This is the magnetic needle of a pocket compass used at 50 degrees north, where the Earth's field also pulls the north end downward. It turns in a sealed round well 31 mm across, with a scale 2 mm below it whose ticks run from 13 to 14.8 mm from the centre. The user reads the south end against those ticks and must never take one end for the other. At its centre it is fastened to a brass cap, which has a shoulder 3 mm across and, below that, a spigot 2.6 mm across and 0.6 mm long that is spread by a punch. It should be light, stay flat and hold its magnetism for years. We need 300 a year.

A needle that must stay flat should not be quenched after cutting. It is therefore laser cut from spring steel strip that is already hard, 0.3 mm thick, then tumbled and blacked. It is magnetised once the cap is on.

At 29 mm long it leaves 1 mm to the wall at each end, and its tail reaches 14.5 mm, over the ticks. The tail narrows from 1.6 to 0.2 mm so that it points at a single mark. The north end is an arrowhead, 2.5 mm across the barbs, so the two ends cannot be confused.

The tail's arm is the wider one, and outweighs the north arm by about 0.02 g mm to counter the downward pull. The last of the balance is trimmed at assembly.

The 2.7 mm hole passes the spigot with 0.05 mm all round, and a 4.2 mm hub keeps 0.75 mm of steel about it.

CAD program (FreeCAD, mm):

```python
"""Needle."""

import FreeCAD as App
import Part
from FreeCAD import Vector

NEEDLE_L = 29
NEEDLE_T = 0.3
NEEDLE_HUB_D = 4.2
ARROW_L, NEEDLE_W = 3.5, (0.2, 2.5, 0.9, 1.8, 1.6, 0.2)  # widths at tip, barbs, neck, hub, tail and its point
NEEDLE_HOLE_D = 2.7


def both_sides(half):
    """The points of a half outline, followed by their mirror image in the x axis."""
    return half + [Vector(p.x, -p.y, 0) for p in reversed(half)]


def needle_blade():
    """The arrowhead is the north end; the tail is heavier, to balance the magnetic dip."""
    tip = NEEDLE_L / 2
    stations = (tip, tip - ARROW_L, tip - ARROW_L, 0, ARROW_L - tip, -tip)
    half = [Vector(x, w / 2, 0) for x, w in zip(stations, NEEDLE_W)]
    points = both_sides(half)
    outline = Part.makePolygon(points + points[:1])
    return Part.Face(outline).extrude(Vector(0, 0, NEEDLE_T))


hub = Part.makeCylinder(NEEDLE_HUB_D / 2, NEEDLE_T)
hole = Part.makeCylinder(NEEDLE_HOLE_D / 2, NEEDLE_T + 2, Vector(0, 0, -1))

needle = needle_blade().fuse(hub).cut(hole).removeSplitter()

result = needle
Part.show(result)
```
